- What it does: closes a small spur gearbox on a robot's elbow and carries the drive motor.
- Datum: the joint with the box, z outward, origin on the driven gear's axis.
- Box: 103 × 78 mm, from x = −72 to 31 and y = ±39. Four M5 screws pass through it into the elbow at x = −4 and 22, y = ±33. Two 4 mm pins stand at (−32, ±33).
- The driven gear's teeth lie at z = −14.5 to −1.5. Its end washer, 15.5 mm across, stands 2.5 mm above the joint.
- Motor axis at x = −40: 60 mm square, 1.7 kg, pilot 50 × 3 mm, four M4 screws on 70 mm. Its 30 mm pinion starts 5 mm from the motor's face and is 18 mm wide; washer and screw add 6.3 mm. The box is 19 mm deep there.
- The motor comes off alone. Peak torque 3.2 N m.
- 200 a year.

The motor's nose sets the thickness. Pinion, washer and screw reach 5 + 18 + 6.3 = 29.3 mm from its face, and the box is 19 mm deep, so the lid needs more than 10.3 mm. I make it 11. The gears then overlap by 10.5 mm.

It is milled from 6061 plate to the box's outline. A 50 mm seat, 3.5 mm deep, centres the motor, and two reamed holes for the pins tie that seat to the gear's axis; together they keep the 40 mm between the gears. Below the seat a 34 mm opening lets the pinion pass, so the motor comes off with the lid in place.

A 19 mm relief, 4 mm deep, clears the end washer by 1.5 mm. The M5 heads sink 5 mm into counterbores beside the motor. Four M4 threads go right through for the motor's screws.

The part in build123d (millimetres):

```python
"""J4 gearbox lid."""

import math
from functools import cache
from typing import NamedTuple
from build123d import *

PITCH = {2.5: 0.45, 3: 0.5, 4: 0.7, 5: 0.8, 6: 1, 8: 1.25, 10: 1.5, 12: 1.75, 16: 2}
TAP_DRILL = {2.5: 2.05, 3: 2.5, 4: 3.3, 5: 4.2, 6: 5, 8: 6.8, 10: 8.5, 12: 10.2, 16: 14}
CLEAR = {2.5: 2.9, 3: 3.4, 4: 4.5, 5: 5.5, 6: 6.6, 8: 9, 10: 11, 12: 13.5, 16: 18}
SINK = {3: 6.2, 4: 8, 5: 10, 6: 11, 8: 15, 10: 18, 16: 26}  # counterbores for ISO 4762
DRILL_POINT = 0.3  # height of a 118 degree point, in diameters


def sin(degrees):
    return math.sin(math.radians(degrees))


def cos(degrees):
    return math.cos(math.radians(degrees))


def UP(z, x=0, y=0):
    return Plane((x, y, z), (1, 0, 0), (0, 0, 1))


def DOWN(z, x=0, y=0):
    return Plane((x, y, z), (1, 0, 0), (0, 0, -1))


def polar(r, *angles):
    return [(r * cos(a), r * sin(a)) for a in angles]


def circle(d, count, start=0):
    return polar(d / 2, *(start + 360 * k / count for k in range(count)))


def corners(w, h, x=0, y=0):
    return [(x + i * w / 2, y + j * h / 2) for i, j in ((-1, -1), (1, -1), (1, 1), (-1, 1))]


class Holes(NamedTuple):
    """Like holes in a face. Tapped: d is the thread and depth its length. sink: (diameter, height) of the counterbore above the face."""
    face: Plane
    spots: list
    d: float
    depth: float
    kind: str = "drill"  # drill, flat (bottomed), ream or tap
    through: bool = True
    sink: tuple = None
    cone: float = 0  # diameter of a 90 degree countersink

    @property
    def core(self):
        return TAP_DRILL[self.d] if self.kind == "tap" else self.d - (0.2 if self.d < 13 else 0.5) if self.kind == "ream" else self.d

    @property
    def pilot(self):
        return self.depth if self.through else self.depth + (3 * PITCH[self.d] if self.kind == "tap" else 0.5 if self.kind == "ream" else 0)

    @property
    def places(self):
        return [self.face.location * Pos(x, y) for x, y in self.spots]


def clear(face, spots, thread, depth, sunk=0):
    return Holes(face, spots, CLEAR[thread], depth, sink=(SINK[thread], sunk) if sunk else None)


def tapped(face, spots, thread, depth, through=False):
    return Holes(face, spots, thread, depth, "tap", through)


class Pocket(NamedTuple):
    """A milled room above a floor: size is a diameter or (length, width, corner radius). lead: chamfer at its mouth, or on its island. core: diameter left open by the casting. island: diameter of a spigot left standing."""
    floor: Plane
    size: float | tuple
    height: float
    lead: float = 0
    core: float = 0
    island: float = 0
    fit: bool = False


def outline(points, mode=Mode.ADD):
    """A polygon in the open sketch. A third number rounds that corner."""
    shape = Face(Wire.make_polygon([(*p[:2], 0) for p in points]))
    for x, y, r in (p for p in points if len(p) > 2):
        shape = shape.fillet_2d(r, [shape.vertices().sort_by_distance((x, y, 0))[0]])
    add(shape if shape.normal_at().Z > 0 else -shape, mode=mode)


@cache
def revolved(*profile):
    return Solid.revolve(Face(Wire.make_polygon([(d / 2, 0, z) for d, z in dict.fromkeys(profile)])), 360, Axis.Z)


def hole(h):
    """The room that one hole of a pattern takes."""
    core = h.core
    mouth = [(0, h.sink[1]), (h.sink[0], h.sink[1]), (h.sink[0], 0), (h.d, 0)] if h.sink else [(0, 0), (h.cone, 0), (h.d, (h.d - h.cone) / 2)] if h.cone else [(0, 0), (h.d, 0)]
    if h.through or h.kind == "flat":
        return revolved(*mouth, (h.d, -h.depth), (0, -h.depth))
    step = [(h.d, -h.depth), (core, -h.depth)] if core != h.d else []
    return revolved(*mouth, *step, (core, -h.pilot), (0, -h.pilot - DRILL_POINT * core))


def drill(*patterns):
    """Cuts patterns of holes from the open part."""
    add([place * hole(h) for h in patterns for place in h.places], mode=Mode.SUBTRACT)


def mill(*pockets):
    """Cuts pockets, seats and faces from the open part."""
    rooms = []
    for p in pockets:
        if isinstance(p.size, tuple):
            with BuildSketch(p.floor) as plan:
                RectangleRounded(*p.size) if p.size[2] else Rectangle(*p.size[:2])
            rooms.append(extrude(plan.sketch, p.height, mode=Mode.PRIVATE))
        elif p.island:
            rooms.append(p.floor.location * revolved((p.island, 0), (p.size, 0), (p.size, p.height), (p.island - 2 * p.lead, p.height), (p.island, p.height - p.lead)))
        else:
            rooms.append(p.floor.location * revolved((0, 0), (p.size, 0), (p.size, p.height - p.lead), (p.size + 2 * p.lead, p.height), (0, p.height)))
    add(rooms, mode=Mode.SUBTRACT)


def prism(on, points, height, taper=0, mode=Mode.ADD):
    with BuildSketch(on) as plan:
        outline(points)
    extrude(plan.sketch, height, taper=taper, mode=mode)


def span(x0, x1, y0, y1, r=0):
    return [(*c, r) if r else c for c in ((x0, y0), (x1, y0), (x1, y1), (x0, y1))]


class Servo(NamedTuple):
    """Catalogue sizes of an AC servo motor with brake and encoder."""
    frame: float
    diagonal: float
    bolt_circle: float
    screw: float
    pilot: float
    shaft: float
    shaft_end: float
    key: float
    end_screw: float
    flange: float
    stator: float
    brake: float
    encoder: float

    @property
    def bolts(self):
        return circle(self.bolt_circle, 4, 45)

    @property
    def length(self):
        return self.stator + self.brake + self.encoder


SERVO_60_LONG = Servo(60, 79, 70, 4, 50, 14, 22, 5, 6, 7, 68, 26, 18)
SERVO_60 = SERVO_60_LONG._replace(stator=54)
J4_MODULE, J4_PINION_TEETH, J4_WHEEL_TEETH = 1, 28, 52
J4_CENTRES = J4_MODULE * (J4_PINION_TEETH + J4_WHEEL_TEETH) / 2
GEARBOX_PLAN = (-72, 31, -39, 39)
GEARBOX_SCREWS = corners(26, 66, 9)
GEARBOX_LID_T = 11
GEARBOX_DOWELS = [(-32, -33), (-32, 33)]
GEARBOX_LID_RELIEF = Pocket(DOWN(4), 19, 4)
GEARBOX_LID_PILOT = Pocket(UP(GEARBOX_LID_T - 3.5, -J4_CENTRES), SERVO_60.pilot, 3.5, lead=0.5, fit=True)
GEARBOX_LID_THROAT = Pocket(UP(0, -J4_CENTRES), 34, GEARBOX_LID_T - 3.5)
GEARBOX_LID_HOLES = clear(UP(6), GEARBOX_SCREWS, 5, 6, sunk=GEARBOX_LID_T - 6)
GEARBOX_LID_THREADS = tapped(UP(GEARBOX_LID_T, -J4_CENTRES), SERVO_60.bolts, 4, GEARBOX_LID_T, True)
GEARBOX_LID_DOWEL_HOLES = Holes(DOWN(0), GEARBOX_DOWELS, 4, 5, "ream", False)
PITCH[20], TAP_DRILL[20] = 1, 19  # M20x1, not used in this part

with BuildPart() as lid:
    prism(UP(0), span(*GEARBOX_PLAN, 10), GEARBOX_LID_T)
    mill(GEARBOX_LID_RELIEF, GEARBOX_LID_PILOT, GEARBOX_LID_THROAT)
    drill(GEARBOX_LID_HOLES, GEARBOX_LID_THREADS, GEARBOX_LID_DOWEL_HOLES)

result = lid.part
```
